Inside a dry pressure housing, a 600 mm sheet-metal tray of electronics is bolted to one end cap and slides in with it. The tray's far end hangs free. Design what supports it there.

The housing's bore is 203.2 mm, anodised aluminium. At full depth it closes by about 0.18 mm on the radius. The tray ends in an upright lip, 3 mm thick, with two 6.6 mm holes on the housing's horizontal centre line, 30 mm either side of the axis. Tray and load weigh up to 5 kg, and shocks reach 3 g.

It must slide past the mouth of the bore without scoring it, and must not conduct. Expect 2 to 50 °C. Two housings a vehicle: 40 a year.

Half of 5 kg at 3 g is 74 N, so fit matters more than strength. A full disc of acetal, turned and 12 mm thick, slides on the anodised bore without scratching it, and insulates.

Its diameter is 202.8 mm, which leaves 0.2 mm all round. At depth the bore closes by 0.18 mm, so the disc is still just free. Acetal grows more than aluminium, by about 0.018 mm a degree on this diameter. The gap closes near 43 °C at the surface; above that the disc grips, so the tray should be drawn out cool.

Both rims have 2 mm chamfers to lead it into the bore. Two M6 threads run right through at ±30 mm, for screws from the tray's lip.

CAD program (OpenSCAD, mm):

```openscad
// Tray disc.

$fn = 360;

CAN_BORE = 203.2;
TRAY_SCREWS = [[-30, 0], [30, 0]];
TRAY_DISC_T = 12;

eps = 0.01;

module holes(d, depth, points) {
    for (p = points)
        translate([p[0], p[1], -depth - eps])
            cylinder(d = d, h = depth + 2 * eps);
}

// Slides in the housing's bore and bears the tray's far end.
module tray_disc() {
    r = CAN_BORE / 2 - 0.2;
    chamfer = 2;
    difference() {
        rotate_extrude()
            polygon([
                [0, -TRAY_DISC_T],
                [r - chamfer, -TRAY_DISC_T],
                [r, -TRAY_DISC_T + chamfer],
                [r, -chamfer],
                [r - chamfer, 0],
                [0, 0]
            ]);
        holes(6, TRAY_DISC_T, TRAY_SCREWS);
    }
}

tray_disc();
```
